Inside a hand-held pipette, this piece turns a thumb lever's 10 mm upward slide into the release of a disposable tip. It must click at both ends; the thumb gives 25 N at most.

Heights are above the tip flange's underside, depths behind the tip's axis, widths from the middle plane.

- Flange: 24 x 2 mm, entering from behind; barred when locked. The piston's top, at height 14, needs a free way when unlocked.
- Two jaw tails: height 31.5 to 32.7, depth 6.6 to 8.8, outer edges at 8.5. Push each in to 6.5 against about 7 N.
- Lever: two screw bosses on the middle plane, heights 8.2 and 13.8, ending at depth 14.1, for 2 mm countersunk screws with 4 mm heads.
- Housing: rails at depth 14.2; side guides at 11.5; lower stops at height 10.6, beyond 9.2; click blocks at 11.5, height 49.3 to 56.7.
- Frame skirts: depth 6.5, width 10.2 to 11.2, height 29.5 to 44.

15 to 40 °C; 10,000 a year.

One slide has to open the jaws, clear the flange's way and click, so one acetal moulding carries all three features. Acetal slides well and stands repeated bending.

Each ramp moves in 2.85 mm over 10 mm, an angle of 16°. A 3 mm flat follows it; there the jaw tails rest without pushing the lever back.

Two prongs end level with the flange's underside when locked and bar its way out. Their sloping ends push a flange home that is not quite seated. Raised by 10 mm, they clear its top by 8 mm, and the plate's edge clears the piston's top by 0.8 mm.

The click comes from two arms, 1.8 mm thick and 15 mm long, with 1 mm bumps. Passing the blocks bends them 0.8 mm, a strain of 1.5 x 1.8 x 0.8 / 15² = 1%.

The ramps' outer ends run 0.2 mm under the frame's skirts, so the lever cannot tip.

The part in CadQuery (millimetres):

```python
"""Cam plate.

x = 0 is the face of the foot, the housing's lower end, in whose slot the flange sits.
It lies 2 mm below the flange's underside, and x runs downward: height = -x - 2.
z = 0 is the tip's axis, and z runs to the front: depth = -z. Widths are y.
"""

from math import radians, tan
import cadquery as cq

DRAFT = 1
LEAST_DRAFT = 0.6
CLEAR = 2.2
FOOT = 2
LEVER_SCREWS = [(-10.2, 0), (-15.8, 0)]
GATE_X = -6.8
CAM_LOW, CAM_T, CAM_Y, CAM_TOP, RAMP, PRONG_Z = -14.1, 1.5, 11.3, -6.7, [(-35, 9.3), (-25, 6.5)], -10.1
CAM_STOP_X, DETENT_X, DETENT, DETENT_ARM = -12.6, -50, 1, 1.8


def block(xs, ys, z0, z1, draft=DRAFT):
    """A block that has the given plan at z0 and narrows toward z1."""
    lean = abs(z1 - z0) * tan(radians(draft))
    length, width = xs[1] - xs[0], ys[1] - ys[0]
    return (
        cq.Workplane("XY", origin=(sum(xs) / 2, sum(ys) / 2, z0))
        .rect(length, width)
        .workplane(offset=z1 - z0)
        .rect(length - 2 * lean, width - 2 * lean)
        .loft(ruled=True)
    )


def across(corners, half=40):
    """A side view (x, z), drawn out to both sides."""
    return cq.Workplane("XZ").polyline(corners).close().extrude(half, both=True)


(x0, wide), (x1, narrow) = RAMP
cam = (
    cq.Workplane("XY", origin=(0, 0, CAM_LOW))
    .polyline([(x0, 0), (GATE_X, 0), (GATE_X, narrow + 1), (CAM_STOP_X, narrow + 1), (CAM_STOP_X, CAM_Y), (x0, CAM_Y)])
    .close()
    .extrude(CAM_T)
)

# The ramp that squeezes a jaw's tail; its far end is the shoe that runs under the frame
ramp = (
    cq.Workplane("XY", origin=(0, 0, CAM_LOW + CAM_T))
    .polyline([
        (x0, wide), (x1, narrow - 0.05), (x1 + 3, narrow - 0.05), (x1 + 3, narrow + 1.7),
        (x1, narrow + 1.7), (x0 + 2.5, CAM_Y), (x0, CAM_Y),
    ])
    .close()
    .extrude(CAM_TOP - CAM_LOW - CAM_T, taper=LEAST_DRAFT)
)
cam = cam.union(ramp)

# The prong, whose sloping end pushes the flange home in the foot's slot
cam = cam.union(block((x1 + 2, -FOOT), (narrow, narrow + CAM_T), CAM_LOW, PRONG_Z))
cam = cam.cut(across([(-FOOT - 1.2, PRONG_Z), (-FOOT, PRONG_Z - 0.6), (-FOOT, PRONG_Z)]))

# The detent arm
arm = (
    cq.Workplane("XY", origin=(0, 0, CAM_LOW))
    .polyline([
        (DETENT_X - 1.5, CAM_Y - DETENT_ARM), (x0 + 0.5, CAM_Y - DETENT_ARM), (x0 + 0.5, CAM_Y),
        (DETENT_X + 1.5, CAM_Y), (DETENT_X + 0.2, CAM_Y + DETENT), (DETENT_X - 0.2, CAM_Y + DETENT),
        (DETENT_X - 1.5, CAM_Y),
    ])
    .close()
    .extrude(3)
)
cam = cam.union(arm).mirror("XZ", union=True)

result = (
    cam.copyWorkplane(cq.Workplane("XY", origin=(0, 0, CAM_LOW + CAM_T)))
    .pushPoints(LEVER_SCREWS)
    .cskHole(CLEAR, 4, 90)
)
```
